The output of a hollow robot reducer turns on this ring, which is the inner race of a crossed roller bearing. Take its front face as datum.

- Rollers are 5 mm, on an 86.5 mm circle, 11 mm behind the datum, at 45 degrees either way. The worst sees 560 N under a 230 N m tilt.
- An output seal's lip runs on 85 mm, from 1 to 5 mm behind the datum.
- A rigid gear seats on the datum. Its 66.98 mm spigot reaches 4.5 mm in.
- Sixteen M4 bolts on 78 mm come through that gear from the driven link, and four M3 screws on the same circle, each midway between two bolts.
- A thin flexing disc stands still 18 mm behind the datum. The barrel joined to it, 60.8 mm across, passes through the ring.
- Shock torque is 251 N m. Everything runs in grease.
- Make 2,000 a year.

The ring has to be hard at the track and threaded at the front. 100Cr6 is turned, drilled and tapped, then hardened and ground.

One outside diameter, 85 mm, serves both as the track's shoulder and as the seal's land, so no step is needed. A relief 0.9 mm wide at the track's root lets the wheel finish both flanks.

The 67 mm bore centres the gear's spigot and clears the barrel. The ring is 16.5 mm long, which leaves 1.5 mm to the flexing disc.

The M4 threads are 6 mm deep. Their drilled holes come within about 1.9 mm of the track's flank, so they can't go much deeper. At 5 kN a bolt, friction holds 16 × 5,000 × 0.15 × 0.039 = 468 N m, well over the shock torque. The four M3 threads hold the gear on before the link is fitted.

The part in build123d (millimetres):

```python
"""Hollow 25 inner ring. Its front face, the datum, lies at z = 1; behind it is toward -z."""

import math
from dataclasses import dataclass
from build123d import *

EDGE = 0.3  # usual chamfer
PITCH = {2: 0.4, 2.5: 0.45, 3: 0.5, 4: 0.7, 5: 0.8, 6: 1, 8: 1.25}  # ISO metric coarse
CLEARANCE = {2: 2.4, 2.5: 2.9, 3: 3.4, 4: 4.5, 5: 5.5, 6: 6.6}  # ISO 273
DRILL_POINT = 140
PRESSURE_ANGLE = 25
TOOTH_DEPTH = 1.35
ROOT_CLEARANCE = 0.1
TOOTH_THINNING = 0.3
MOUTH_TAPER = 1.1  # toward the mouth the teeth drop a tenth more than the sprung cup flares
TIP_GAP = 0.01  # between the tips of the relaxed gears
ROLLER_PLAY = 0.01  # graded rollers take it up to a light preload
RELIEF_W, RELIEF_DEPTH = 0.9, 0.2  # grinding relief at the root of a track
PLUG_SET_BACK = 0.1  # a plug's flanks lie behind the ring's, so that it never stands in the rollers' way


@dataclass
class Holes:
    """A circle of like holes, drilled from level z to level end."""

    name: str
    count: int
    circle: float
    first: float  # angle of the first hole
    d: float
    z: float
    end: float
    kind: str = "plain"  # plain, tapped or reamed
    blind: bool = False
    edge: float = 0.2  # chamfer at the mouth
    far_edge: float = 0  # and where it comes out
    sink: tuple = ()  # counterbore: diameter, depth

    def __post_init__(self):
        self.way = math.copysign(1, self.end - self.z)
        self.depth = abs(self.end - self.z)
        self.drill_d = round(self.d - PITCH[self.d], 2) if self.kind == "tapped" else self.d
        self.drill_depth = self.depth + {"plain": 0, "reamed": 1, "tapped": 2 * PITCH.get(self.d, 0)}[self.kind] * self.blind
        self.point = self.drill_d / 2 / math.tan(math.radians(DRILL_POINT / 2))

    def places(self, z=0):
        return [Pos(0, 0, z) * place for place in PolarLocations(self.circle / 2, self.count, self.first)]


@dataclass
class Gearing:
    """Flexspline, rigid gear and wave bearing of one frame size."""

    teeth: int  # the rigid gear has two more
    module: float
    bore: float  # of the flexspline, a sliding fit on the wave bearing
    rim: float  # metal under the teeth
    wall: float  # of the barrel
    web: float  # of the diaphragm, which is thinner because it bends most
    cam_d: float  # mean diameter of the oval
    width: float  # of the wave bearing
    ball: float
    length: float  # from mouth to diaphragm
    inset: float  # from mouth to wave bearing
    back_taper: float = 0.5  # behind the balls the teeth rise by this share of what the cup falls away

    def __post_init__(self):
        self.rise = self.module  # of the oval above its mean radius
        self.balls_at = self.inset + self.width / 2  # from the mouth; the teeth have their nominal sizes there
        self.flare = self.rise / (self.length - self.balls_at)  # slope of the sprung wall, which hinges at the diaphragm
        self.root_d = self.bore + 2 * self.rim
        self.tip_d = self.root_d + 2 * round(TOOTH_DEPTH * self.module, 2)
        self.flank_d = self.tip_d - 2 * self.rise  # the rigid gear's tips reach down to it
        self.mouth_tip_d = round(self.tip_d + 2 * self.lift(0), 2)
        self.barrel_d = self.bore + 2 * self.wall
        self.ring_tip_d = self.tip_d + 2 * TIP_GAP
        self.ring_root_d = self.tip_d + 2 * round(self.rise + ROOT_CLEARANCE * self.module, 2)
        self.shift = (self.root_d / self.module - self.teeth + 2.5) / 2
        self.ball_circle = (self.bore + self.cam_d) / 2
        self.shoulder_d = self.cam_d + 0.4 * self.ball  # behind the inner race
        self.lip_d = self.ball_circle + 0.2 * self.ball  # retains the cage
        self.bend = 0.03 * self.bore  # radius between barrel and diaphragm

    def lift(self, s):
        """How far the teeth lie outside their nominal place, s from the mouth. Sprung into mesh, they then lie level and bear across their face."""
        return self.flare * (s - self.balls_at) * (MOUTH_TAPER if s < self.balls_at else self.back_taper)

    def tooth(self, d):
        """Thickness of a flexspline tooth at diameter d, over the balls. Its flank is the involute's chord."""
        foot, head = self.involute_tooth(self.flank_d), self.involute_tooth(self.tip_d)
        return foot + (head - foot) * (d - self.flank_d) / (self.tip_d - self.flank_d)

    def involute_tooth(self, d):
        involute = lambda a: math.tan(a) - a
        angle, pitch_d = math.radians(PRESSURE_ANGLE), self.module * self.teeth
        at_pitch = self.module * (math.pi / 2 + 2 * self.shift * math.tan(angle) - TOOTH_THINNING)
        return d * (at_pitch / pitch_d + involute(angle) - involute(math.acos(pitch_d * math.cos(angle) / d)))


@dataclass
class Track:
    """The 90 degree track of a crossed roller bearing. It is a full complement: less than one roller's room stays free."""

    d: float
    z: float
    roller: float
    count: int
    gap: float = 1  # between the rings

    def __post_init__(self):
        self.inner_d, self.outer_d = round(self.d - self.gap, 1), round(self.d + self.gap, 1)
        self.depth = (self.roller + ROLLER_PLAY) / math.sqrt(2)  # from a roller's middle to the root
        self.plug_depth = self.depth + PLUG_SET_BACK * math.sqrt(2)  # and to the root in a filling plug

    def flank(self, side, way):
        """Mouth and root of one flank. side: 1 in the outer ring, -1 in the inner; way: 1 above the middle, -1 below."""
        return [(self.outer_d if side > 0 else self.inner_d, self.z + way * (self.depth - self.gap / 2)), (self.d + side * (2 * self.depth - RELIEF_W), self.z + way * RELIEF_W / 2)]

    def groove(self, side, way):
        """Both flanks and the relief between them, starting on the side way."""
        relief = [(self.d + side * 2 * (self.depth + RELIEF_DEPTH), self.z + k * way * RELIEF_W / 2) for k in (1, -1)]
        return self.flank(side, way) + relief + self.flank(side, -way)[::-1]

    def places(self, first=0):
        tilts = [Rot(0, 45 * (-1) ** k, 0) for k in range(self.count)]
        return [Pos(0, 0, self.z) * place * tilt for place, tilt in zip(PolarLocations(self.d / 2, self.count, first), tilts)]


def stand(at, swing, tilt, clock):
    return Pos(*at) * Rot(0, 0, swing) * Rot(tilt, 0, 0) * Rot(0, 0, clock)


class HOLLOW:
    """Hollow unit, size 25, 101 : 1 with the hat held. z = 0 is the outer ring's face; the output lies toward +z."""

    name, rated, peak = "Hollow 25", 67, 157
    body_d, body_edge, ring_z = 110, 0.8, -17  # h7, for the host's bore
    fixing_circle, fixing_count, fixing_screw = 102, 12, 4
    seal, seal_z = (85, 94, 4), -4
    track = Track(d=86.5, z=-10, roller=5, count=54, gap=1.5)
    fill_d, fill_angle, puller, pin_circle, pin = 8, 75, 3, 100, (3, 18)
    inner_bore, inner_z, inner_back_z = 67, 1, -15.5
    out_circle, out_count, out_screw, out_thread = 78, 16, 4, 6
    spline_z = 9
    teeth_z, recess_z, spline_groove_d = -3.5, 6.5, 68.5
    plate_d, plate_z, boss_d, face_z = 89.5, 16.5, 64.5, 21  # h7, for the driven link
    join_count, join_screw, join_sink, join_thread = 4, 3, (6, 3.2), 6.5
    front_length, rear_length, rear_first = 18, 8, 10
    mouth_z, brim_bore, brim_z, brim_groove_d = 6.1, 90, -19, 92
    knee, knee_wall, thinning_z = 1.3, 0.25, -8  # the hat's barrel thins toward its knee
    rear_d, lip_z, lip_edge, rear_z = 114, -14.5, 0.4, -23.5
    rear_boss_d, rear_boss_z, rear_hub_d = 78, -25, 57
    bearing, front_bearing_z, rear_bearing_z = (40, 52, 7), 7.5, -20.5  # 6808
    journal_d = 40.01  # k5
    wave_washer, washer_room = (51.6, 45, 0.7, 1.5, 4), 1.2  # outside, bore (clear of the inner ring), sheet, height at 140 N, waves; in its room it preloads both bearings with 200 N and holds the shaft against reversed thrust
    bearing_ball, bearing_balls = 3, 28
    shaft_seal, seal_land = (38, 44, 3), 3.2
    shaft_bore, shaft_end_z = 29.5, -34.5
    end_circle, end_count, end_screw, end_thread = 33.5, 6, 2.5, 6
    waist_d, cam_z, cam_back_z = 43, 5.8, -5.2
    track_grease, gear_grease, teeth_grease = 5, 20, 8  # grams: rollers; inside the hat; teeth and the room outside the hat
    gear = Gearing(teeth=200, module=0.3, bore=60, rim=0.55, wall=0.4, web=0.22, cam_d=45, width=9, ball=6, length=mouth_z - ring_z, inset=mouth_z - cam_z)
    ratio = gear.teeth // 2 + 1
    frame = stand((61.5, 132, 54.1), -37, 39.5, 33)
    wave_angle = 34
    wave, output = frame * Rot(0, 0, wave_angle), frame * Rot(0, 0, (360 * 10 + 2 * wave_angle) / (gear.teeth + 2))


def half_section(outline):
    """Sketch for a revolve about z. Corners are (diameter, z), then a chamfer or a negative radius."""
    with BuildSketch(Plane.XZ) as section:
        with BuildLine():
            Polyline(*[(d / 2, z) for d, z, *_ in outline], close=True)
        make_face()
        for d, z, edge in sorted((corner for corner in outline if len(corner) > 2), key=lambda corner: -corner[2]):
            corner = section.vertices().sort_by_distance((d / 2, z, 0))[0]
            (chamfer if edge > 0 else fillet)(corner, abs(edge))
    return section.sketch


def hole_shape(h):
    """What spot drill, drill, counterbore and tap take out of one hole."""
    wall = [(h.sink[0], 0), (h.sink[0], h.sink[1]), (h.d, h.sink[1])] if h.sink else [(h.d + 2 * h.edge, 0), (h.d, h.edge)]
    if h.far_edge:
        wall += [(h.d, h.depth - h.far_edge), (h.d + 2 * h.far_edge, h.depth), (0, h.depth)]
    elif h.blind:
        wall += [(h.d, h.depth), (h.drill_d, h.depth)] * (h.kind == "tapped") + [(h.drill_d, h.drill_depth), (0, h.drill_depth + h.point)]
    else:
        wall += [(h.d, h.depth), (0, h.depth)]
    with BuildPart() as hole:
        revolve(half_section([(d, h.z + h.way * depth) for d, depth in [(0, 0), *wall]]), axis=Axis.Z)
    return hole.part


def drill(patterns):
    """Cuts circles of holes into the part that is being built."""
    for holes in patterns:
        shape = hole_shape(holes)
        with PolarLocations(holes.circle / 2, holes.count, holes.first):
            add(shape, mode=Mode.SUBTRACT)


def inner_ring_outline(u=HOLLOW):
    t = u.track
    return [(u.inner_bore, u.inner_back_z, EDGE), (t.inner_d, u.inner_back_z, EDGE), *t.groove(-1, -1), (t.inner_d, u.inner_z, 0.4), (u.inner_bore, u.inner_z, EDGE)]


def link_holes(z, end, u=HOLLOW, **more):
    return Holes("output holes", u.out_count, u.out_circle, 0, u.out_screw if "kind" in more else CLEARANCE[u.out_screw], z, end, edge=0.1, **more)


def front_screw_holes(z, end, u=HOLLOW, **more):
    return Holes("front screw holes", u.join_count, u.out_circle, 180 / u.out_count, u.join_screw if "kind" in more else CLEARANCE[u.join_screw], z, end, **more)


def inner_ring_holes(u=HOLLOW):
    return [link_holes(u.inner_z, u.inner_z - u.out_thread, kind="tapped", blind=True), front_screw_holes(u.inner_z, u.inner_z - u.join_thread, kind="tapped", blind=True)]


with BuildPart() as ring:
    revolve(half_section(inner_ring_outline()), axis=Axis.Z)
    drill(inner_ring_holes())

result = ring.part
```
